The motor's torque enters the reducer's gears here: 19.7 N m, 39.4 at peak, at 3,500 rpm and at most 6,000.

Datum: the front end of the teeth, z = 0, z toward the motor. Three planets mesh with it from z = 1 to 21. They have 27 teeth, module 0.9, 20°, profile shift −0.25, and axes at 20.25 mm. Each presses with 778 N at its teeth, twice that at peak; friction takes the rest of the torque. Backlash is 0.05 mm a mesh, half from this gear. A wall turns slowly at z = −1.1.

Behind it, from z = 22, is a toughened steel hub, 23 mm outside, with a 13 mm bore 21 mm deep. The gear must run true in it and never slip, and assembly should not have to line up an angle. It is fed in between the planets from the motor side.

Flanks cannot be ground in our shop. One per reducer, 3,000 yearly.

A centre distance of 20.25 mm against 27 teeth leaves 18 for the sun, with a shift of +0.25. Contact pressure is 190 x 2.49 x √(778 / (20 x 16.2) x 5/3) = 946 MPa. That asks for 16MnCr5, hobbed and case-hardened. The teeth are 22 mm wide and pass the planets by 1 mm at each end. Chamfered front tips help it in between them.

The hob runs off over the shank: tooth roots are 14.4 mm across, the shank 13.03. After hardening, the gear is held on its pitch circle and the shank is ground true to the teeth.

The shank is 0.03 mm oversize. Its plain end grips over 11.5 mm with about 165 MPa; at a friction of 0.10 that holds 50 N m. That end enters first and centres the gear. Then a 4 mm hardened knurl cuts into the hub at any angle, between two grooves that take the chips.

CAD program (CadQuery, mm):

```python
"""Sun gear."""

import math
import cadquery as cq

EDGE = 0.3  # broken edges, seams and the mouths of holes
LEAD = 0.5  # lead-in of seats, spigots and shaft ends
PRESS = 0.03  # interference of the planet pins and the sun's shank
RELIEF_W = 2  # grinding relief at a shoulder
RELIEF_DEEP = 0.2
MODULE = 0.9
PRESSURE_ANGLE = 20
SUN_TEETH = 18
THINNING = 0.025  # of each tooth: 0.05 of backlash a mesh; with the needles' play, 10 arc minutes at the output
SHIFT = 0.25  # outward on the sun, inward on planets and ring: it eases the sun's flanks
SHIFT_GAIN = 2 * SHIFT * MODULE * math.tan(math.radians(PRESSURE_ANGLE))  # of a tooth's thickness
TOOTH_FILLET = 0.3 * MODULE
SUN_TIP_D = MODULE * (SUN_TEETH + 2 + 2 * SHIFT)
TOOTH_DEEP = 2.25 * MODULE
SUN_W = 22
SHANK_BORE = 13
SHANK_D = SHANK_BORE + PRESS
SHANK_L = 20
KNURL_L = 4  # hardened straight knurl, DIN 82 RAA 0.8: it cuts into the hub at any angle, once the ground end has centred the sun


def polar(radius, degrees):
    return cq.Vector(radius * math.cos(math.radians(degrees)), radius * math.sin(math.radians(degrees)), 0)


def base_radius(teeth):
    return MODULE * teeth / 2 * math.cos(math.radians(PRESSURE_ANGLE))


def half_tooth(teeth, radius, thinning):
    """Half the angle that an involute tooth takes up at this radius."""
    alpha = math.radians(PRESSURE_ANGLE)
    roll = math.acos(min(1, base_radius(teeth) / radius))
    return math.degrees((math.pi / 2 - thinning / MODULE) / teeth + math.tan(alpha) - alpha - math.tan(roll) + roll)


def gear_outline(teeth, tip_d, thinning):
    """Involute teeth with round roots, one of them on +x."""
    root, tip = tip_d / 2 - TOOTH_DEEP, tip_d / 2
    start, base = root + TOOTH_FILLET, base_radius(teeth)
    flank = [(r, half_tooth(teeth, r, thinning)) for r in (start, *(base + (tip - base) * (k / 4) ** 1.5 for k in range(5)))]
    foot = flank[0][1] + math.degrees(TOOTH_FILLET / root)
    pitch = 360 / teeth
    edges = []
    for middle in (k * pitch for k in range(teeth)):
        for side in (-1, 1):
            edges.append(cq.Edge.makeSpline([polar(r, middle + side * a) for r, a in flank]))
            edges.append(cq.Edge.makeTangentArc(
                polar(root, middle + side * foot), polar(1, middle + side * (foot - 90)), polar(start, middle + side * flank[0][1])))
        edges.append(cq.Edge.makeThreePointArc(polar(tip, middle - flank[-1][1]), polar(tip, middle), polar(tip, middle + flank[-1][1])))
        edges.append(cq.Edge.makeThreePointArc(
            polar(root, middle + foot), polar(root, middle + pitch / 2), polar(root, middle + pitch - foot)))
    return cq.Wire.assembleEdges(edges)


relief = SHANK_BORE - 2 * RELIEF_DEEP
blank = cq.Workplane("XY").circle(SUN_TIP_D / 2 + EDGE).extrude(SUN_W).edges("<Z").chamfer(EDGE + LEAD)
gear = (
    cq.Workplane("XY", obj=gear_outline(SUN_TEETH, SUN_TIP_D, THINNING - SHIFT_GAIN))
    .toPending()
    .extrude(SUN_W)
    .intersect(blank)
)

# the knurl lies between two grooves, which take its chips; it is drawn as a plain band
shank = (
    cq.Workplane("XY", origin=(0, 0, SUN_W))
    .circle(relief / 2).extrude(RELIEF_W)
    .faces(">Z").workplane().circle(SHANK_D / 2).extrude(KNURL_L)
    .faces(">Z").workplane().circle(relief / 2).extrude(RELIEF_W)
    .faces(">Z").workplane().circle(SHANK_D / 2).extrude(SHANK_L - 2 * RELIEF_W - KNURL_L)
    .edges(">Z").chamfer(LEAD)
)

result = gear.union(shank)
```
